One of a drone's two radio antennas must lie level across the tail, clear of the frame. Datum: midway between two rear posts, on the bottom plate's top face; x to the right, y forward.

- Posts: 6 mm diameter, knurled, at x = ±11.75. The holder is pushed down on them from above. A second mount rests on it at 8.5 mm height.
- Antenna: T-shaped, 1.1 g. Its crossbar lies along x, centred at (-11.5, -15), 4 mm up. The bar is round, 4 mm in diameter, and may be gripped 9 mm each side of its centre. The middle 13 mm is wider. The stem and lead run forward.
- The antenna must snap in and out by hand for replacement.
- The bottom plate ends 4 mm behind the posts.
- Vibration and crashes; the holder may add no metal near the antenna.
- 200 a year.

The holder may add no metal near the antenna and its shape branches in several directions, so I print the holder in PA12.

Two sleeves, 8.8 mm outside and 8.5 mm high, fill the height up to the next mount. They are reamed to 5.9 mm and grip the 6 mm posts. A 0.8 mm slit lets each one open, and lead-ins at both ends help it start. A bridge 3 mm thick and 6.5 mm high joins them, so the holder cannot swing round one post.

Two struts, 4.6 mm square, reach back to a pair of clips at the antenna's gripping places. Each clip is 4.5 mm long, so the antenna's wider middle fits between them with 0.25 mm at each end.

The clips open downward, behind the end of the bottom plate, where a hand can reach. Their mouths are 3.6 mm wide for the 4 mm bar, which has to snap through, and flare to 4.6 mm to guide it in.

CAD program (build123d, mm):

```python
"""Antenna holder. Two short sleeves and a bridge, with the clips of the level T antenna.
The brief's datum lies at (0, -69, 10) here; the axes point the same ways."""

import math
from build123d import *

Z_ARM = 10  # the bottom plate's top face
POST_ROWS = ((16.25, 50.5), (15.25, 26.25), (15.25, -26.25), (11.75, -69))
POSTS = [(side * x, y) for x, y in POST_ROWS for side in (-1, 1)]
REAR_POST_X, REAR_POST_Y = POST_ROWS[-1]
POST_D = 6
SLEEVE_D, SLEEVE_SPLIT_Z, STRUT_W = 8.8, Z_ARM + 8.5, 4.6
SLEEVE_BORE, SLEEVE_SLIT, SLEEVE_LEAD_IN = POST_D - 0.1, 0.8, 0.5
T_BOSS_D = 4
T_RING_D = 8
T_RING_W = 4.5
T_RING_AT = 9
T_MOUTH, T_MOUTH_FLARE = 3.6, 0.7
LEVEL_T = (-11.5, -84, Z_ARM + 4)
UP = (Align.CENTER, Align.CENTER, Align.MIN)


def outline(corners):
    """A polygon of (x, y, radius) corners, rounded."""
    turn = sum(a[0] * b[1] - a[1] * b[0] for a, b in zip(corners, corners[1:] + corners[:1]))
    with BuildSketch() as shape:
        Polygon(*[c[:2] for c in (corners if turn > 0 else corners[::-1])], align=None)
        for x, y, r in corners:
            if r:
                fillet(shape.vertices().sort_by_distance((x, y, 0))[0], r)
    return shape.sketch


def both_sides(half):
    """The corners of a right half, with their mirror images."""
    return half + [(-x, y, r) for x, y, r in half[::-1] if x]


def turned(profile):
    """The section of a round piece, as (radius, z) corners."""
    with BuildSketch(Plane.XZ) as section:
        Polygon(*profile, align=None)
    return section.sketch


LEVEL_T_PLANE = Plane(LEVEL_T, x_dir=(0, 1, 0), z_dir=(-1, 0, 0))


def t_clips(plane, roots):
    """Two clips for a T antenna, each on a strut from one of the roots."""
    lip = math.sqrt(T_BOSS_D ** 2 - T_MOUTH ** 2) / 2 + 0.4
    mouth = [(T_MOUTH / 2, 0, 0), (T_MOUTH / 2, lip, 0), (T_MOUTH / 2 + T_MOUTH_FLARE, T_RING_D / 2, 0)]
    with BuildPart(mode=Mode.PRIVATE) as ring:
        Cylinder(T_RING_D / 2, T_RING_W)
        chamfer(ring.edges().filter_by(GeomType.CIRCLE), 0.8)
    with BuildPart() as clips:
        for root, way in zip(map(Vector, roots), (1, -1)):
            strut = plane.from_local_coords((T_RING_D / 2 - 0.5, 0, way * T_RING_AT)) - root
            with BuildSketch(Plane(root, z_dir=strut)):
                RectangleRounded(STRUT_W, STRUT_W, 1.2)
            extrude(amount=strut.length)
            with Locations(plane), Locations((0, 0, way * T_RING_AT)):
                add(ring.part)
        with BuildSketch(plane):
            Circle(T_BOSS_D / 2)
            add(outline(both_sides(mouth)))
        extrude(amount=T_RING_AT + T_RING_W, both=True, mode=Mode.SUBTRACT)
    return clips.part


def sleeve_bore(z0, z1, slit_way):
    """The room in a sleeve from z0 to z1, with a lead-in at each end and a slit toward the angle given."""
    r, c = SLEEVE_BORE / 2, SLEEVE_LEAD_IN
    with BuildPart() as bore:
        revolve(turned([(0, z0), (r + c, z0), (r, z0 + c), (r, z1 - c), (r + c, z1), (0, z1)]), Axis.Z)
        with Locations((0, 0, z0)):
            Box(SLEEVE_D / 2 + 0.5, SLEEVE_SLIT, z1 - z0, rotation=(0, 0, slit_way), align=(Align.MIN, Align.CENTER, Align.MIN))
    return bore.part


clips = t_clips(LEVEL_T_PLANE, [(-REAR_POST_X - 2, REAR_POST_Y - 2.5, LEVEL_T[2]), (0, REAR_POST_Y - 2.5, LEVEL_T[2])])
bore = sleeve_bore(Z_ARM, SLEEVE_SPLIT_Z, 90)
with BuildPart() as holder:
    with Locations(*[(x, y, Z_ARM) for x, y in POSTS[-2:]]):
        Cylinder(SLEEVE_D / 2, SLEEVE_SPLIT_Z - Z_ARM, align=UP)
    with Locations((0, REAR_POST_Y - 2, Z_ARM)):
        Box(2 * REAR_POST_X, 3, 6.5, align=UP)
    add(clips)
    with Locations(*POSTS[-2:]):
        add(bore, mode=Mode.SUBTRACT)

result = holder.part
```
